- Top flange of the last length of a transporter's runway rail. Wheels roll on it, and the end stop is bolted to it.
- Below: an 8 mm web, welded along the centre line.
- Lengthwise: the bay is 3,400 mm between portal lines, with a 2 mm gap shared between neighbouring lengths.
- Wheels are 70 mm wide, centred, up to 5.5 kN each. On one of the two rails, guide rollers press on the flanks with up to 5.3 kN; they are set for flanks 160 mm apart, 2 mm either way.
- End stop: foot 12 mm thick, four M12 × 25 bolts from above, 50 mm each side of centre, 60 and 245 mm from the end portal line.
- A buffer hits the stop with 10 kN, 230 mm above the rail, toward the rail's end.
- Wet, acid air. 20 a year, for left and right rails.

The rollers fix the width at 160 mm, so I take S235 flat of that width and saw it to 3,398 mm. That leaves 1 mm at each end for the gap. Rolled flat this wide can be off by more than the rollers' 2 mm, so I measure it first and use only what lies between 158 and 162 mm. The rollers are set once for the whole rail, with 0.5 mm of play on each side, so I also match the flats of one rail to within 1 mm of each other. Once the rail is up, its flanks are dressed flush with the next length's, so that the rollers meet no step at the joint.

The end stop decides the thickness. A 10 kN hit at 230 mm tries to tip it over its outer edge, and the inner pair of bolts, about 235 mm from that edge, holds it: 10 × 230/235/2 = 4.9 kN a bolt. At 12 mm the flange gives an M12 thread one full diameter, so no nuts are needed beside the web.

The four tapped holes lie 50 mm off centre, outside the 70 mm wheel track. They are symmetrical, so one piece serves both rails. The sawn edges are broken on the grinder, and the flange is painted after welding.

The model, in build123d:

```python
"""Last rail head.

The origin is the middle of the flange: x runs along the rail, with the end portal line
at x = 1700, y across it and z up, with the wheels' face at z = 6.
"""

from build123d import *

BAY = 3400
H_SIZE = 160
H_FLANGE = 12
RAIL_GAP = 2
RAIL_BOLT_X = 50
STOP_BOLT_YS = (60, 245)
UP = (0, 0, 1)
SIDES = (-1, 1)


def facing(point, way, x_dir=None):
    """A place whose z axis points that way."""
    return Plane(point, x_dir=x_dir, z_dir=way).location


def drill(d, points, way=UP, reach=100):
    """Holes that reach so far to both sides of their points."""
    with Locations(*[facing(point, way) for point in points]):
        Cylinder(d / 2, 2 * reach, mode=Mode.SUBTRACT)


bay = BAY
end = 1

with BuildPart() as head:
    Box(bay - RAIL_GAP, H_SIZE, H_FLANGE)
    drill(12, [(end * (bay / 2 - y), side * RAIL_BOLT_X, 0) for y in STOP_BOLT_YS for side in SIDES])

result = head.part
```
